This cover keeps hair and dust out of the belt and gears at the end of a floor robot's cleaning roller, and holds the outer end of their fixed shaft; 100,000 are needed a year. Measured in mm rearward and upward from the roller axis and outward from the head's flat plate, a gear of radius 11.2 on the roller axis ends 8.5 out and tends to creep outward, a gear and pulley of radius 15.1 at (-8.2, 12.6) ends 14.4 out on a 3 mm pin that reaches 15.5 and loads its end with about 20 N, and a motor pulley of radius 6.2 at (-20.9, 32.1) ends 14.9 out. Posts with 1.7 mm pilot holes stand 12.5 out at (-3, 33), (12.5, 12.5) and (-25.5, 1), and the robot's walls leave 17.1 mm near the floor and 18.2 higher up.

The walls leave little depth, so the cover is an ABS tray 16.5 mm deep with 1.5 mm walls, injection moulded and drawn straight off. Its outline follows the wheels inside: R13.5 round the roller gear and R17.3 round the large pulley, each less than 1 mm clear of what turns.

The motor pulley would have only 0.1 mm to the flat face. A round blister there goes 1 mm deeper, high enough to use the wider space.

A boss with a 3.05 mm blind bore takes the pin's end and stops the large pulley with 0.2 mm of play. Kept under the flat face, the bore would barely hold the pin: of the 0.9 mm that enters, the bore's 0.3 mm lead-in and the pin's bevel of 0.3 to 0.5 mm leave at most 0.3 mm, and 20 N on 3 x 0.3 mm is 22 MPa, too much for ABS under lasting load. So the bore goes 1 mm deeper under a 1 mm blister of its own, which at 17.5 mm fits the wider space, and the head's designer is asked to set the pin 1 mm further out, to 16.5 mm; without that the deeper bore gains nothing. At least 1.1 mm of the pin then bears, which brings the pressure to about 6 MPa.

A 3 mm post reaches in to 0.2 mm from the roller gear's hub, to keep the gear from walking out with its bearing. A gap of 0.4 mm would be too wide: with the large pulley midway in its play, the pulley's inner flange turns 0.3 mm outside the roller gear, and with the pulley fully inward only 0.1 mm, so the gear would rub on it before it met the post. As 0.1 mm is too little for the longer post too, the designer of the gear and pulley is asked to thin the flange from 0.9 to 0.6 mm on the roller gear's side. It then stays at least 0.4 mm from the gear in its place, and 0.2 mm from one that has crept out to the post.

The screw heads sink 2.4 mm, which keeps them inside the depth, and bear on 1.6 mm of plastic that rests directly on the head's posts.

The model, in FreeCAD:

```python
"""Drive cover, placed as in the robot: x runs inward, y rearward and z up.
The brief's datum, the roller axis at the head's flat plate, lies at (-71.5, 24, 19)."""

import math
from itertools import permutations
import FreeCAD as App
import Part
from FreeCAD import Vector

THIN = 1.5
DRAFT, DEEP = 1, 0.7  # degrees: usual; on deep walls and pilot holes
LEAD = 0.3
SMALL = 2.2
FACE = 4
ROLLER_STAGE = (0.6, 14, 36)
ROLLER = (24, 19)
HEAD_LEFT = -71.5
DRIVE_X, DRIVE_R, DRIVE_RISE, DRIVE_SCREWS = -88, 13.5, 123, [(21, 52), (36.5, 31.5), (-1.5, 20)]
GEAR_X = -76
BELT_PITCH = 2
BELT_TEETH = 55
PULLEYS = (16, 44)


def sin(a):
    return math.sin(math.radians(a))


def cos(a):
    return math.cos(math.radians(a))


def tan(a):
    return math.tan(math.radians(a))


def polar(r, a, about=(0, 0)):
    return about[0] + r * cos(a), about[1] + r * sin(a)


def heading(a, b):
    return math.degrees(math.atan2(b[1] - a[1], b[0] - a[0]))


def disc(d, at, start, end, draft=DRAFT, seam=90):
    """A round prism along x, d across at start, that narrows toward end by the draft.
    Its seam lies at the given heading in (y, z)."""
    r = d / 2
    tip = r - abs(end - start) * tan(draft)
    low, high = (r, tip) if start < end else (tip, r)
    base = Vector(min(start, end), *at)
    solid = Part.makeCone(low, high, abs(end - start), base, Vector(1, 0, 0))
    solid.rotate(base, Vector(1, 0, 0), seam - 90)
    return solid


def hull(x, *circles):
    """The outline at x of a band drawn tight round circles (y, z, r)."""
    runs = []
    for a, b in permutations(circles, 2):
        out = heading(a, b) - math.degrees(math.acos((a[2] - b[2]) / math.dist(a[:2], b[:2])))
        if all((c[0] - a[0]) * cos(out) + (c[1] - a[1]) * sin(out) + c[2] < a[2] + 1e-6 for c in circles):
            runs.append((out % 360, a, b))
    runs.sort()
    edges = []
    for (out, a, b), (onward, _, _) in zip(runs, runs[1:] + runs[:1]):
        sweep = (onward - out) % 360
        start, middle, end = [Vector(x, *polar(b[2], out + turn, b)) for turn in (0, sweep / 2, sweep)]
        edges.append(Part.LineSegment(Vector(x, *polar(a[2], out, a)), start).toShape())
        edges.append(Part.Arc(start, middle, end).toShape())
    return Part.Wire(edges)


def posts(d, at, root, tip):
    """Round bosses, d across at the tip; their seams face away from the layshaft."""
    return [disc(d, place, tip, root, -DEEP, heading(LAYSHAFT, place)) for place in at]


def centres(stage):
    return stage[0] * (stage[1] + stage[2]) / 2


PULLEY_R = [n * BELT_PITCH / (2 * math.pi) for n in PULLEYS]
BELT_FREE = (BELT_TEETH - sum(PULLEYS) / 2) * BELT_PITCH
BELT_SPAN = (BELT_FREE + math.sqrt(BELT_FREE ** 2 - 8 * (PULLEY_R[1] - PULLEY_R[0]) ** 2)) / 4
LAYSHAFT = polar(centres(ROLLER_STAGE), DRIVE_RISE, ROLLER)
ROLLER_MOTOR_AT = polar(BELT_SPAN, DRIVE_RISE, LAYSHAFT)


def drive_outline(x, inset=0):
    return hull(x, (*ROLLER_MOTOR_AT, 12.8 - inset), (*LAYSHAFT, 17.3 - inset), *[(*at, 4.6 - inset) for at in DRIVE_SCREWS])


def drive_body(start, end, inset=0):
    """The drive's outline holds at start and narrows toward end."""
    narrowed = inset + abs(end - start) * tan(DEEP)
    band = Part.makeLoft([drive_outline(start, inset), drive_outline(end, narrowed)], True, True)
    return band.fuse(disc(2 * (DRIVE_R - inset), ROLLER, start, end, DEEP)).removeSplitter()


cover = drive_body(HEAD_LEFT, DRIVE_X)
cover = cover.cut(drive_body(HEAD_LEFT, DRIVE_X + THIN, THIN))

# blister over the motor's pulley and shaft
cover = cover.fuse(disc(2 * PULLEY_R[0] + 7.2, ROLLER_MOTOR_AT, DRIVE_X, DRIVE_X - 1, 10)).removeSplitter()
cover = cover.cut(disc(2 * PULLEY_R[0] + 4.2, ROLLER_MOTOR_AT, DRIVE_X + THIN, DRIVE_X + THIN - 1, 10))

for post in posts(7.4, DRIVE_SCREWS, DRIVE_X + 1, DRIVE_X + 4):
    cover = cover.fuse(post).removeSplitter()
for at in DRIVE_SCREWS:
    cover = cover.cut(disc(4.8, at, DRIVE_X, DRIVE_X + 2.4))
    cover = cover.cut(disc(SMALL + 0.3, at, DRIVE_X + 2.4, DRIVE_X + 4))

# blister over the layshaft's pin, which is to reach out to DRIVE_X
cover = cover.fuse(disc(6.4, LAYSHAFT, DRIVE_X, DRIVE_X - 1, 10)).removeSplitter()
mouth = DRIVE_X + THIN + 0.4
cover = cover.fuse(disc(6.4, LAYSHAFT, mouth, DRIVE_X + 1, -DEEP)).removeSplitter()
cover = cover.cut(disc(3.05 + 2 * LEAD, LAYSHAFT, mouth, mouth - LEAD, 45))
end = DRIVE_X - 0.5
cover = cover.cut(Part.makeCylinder(3.05 / 2, mouth - LEAD - end, Vector(end, *LAYSHAFT), Vector(1, 0, 0)))

# keeps the drive gear and its bearing in, and clear of the pulley's flange once that is thinned to 0.6
keeper = polar(3.4, DRIVE_RISE + 180, ROLLER)
cover = cover.fuse(disc(3, keeper, GEAR_X - FACE - 0.2, DRIVE_X + 1, -DEEP)).removeSplitter()

result = cover
Part.show(result)
```
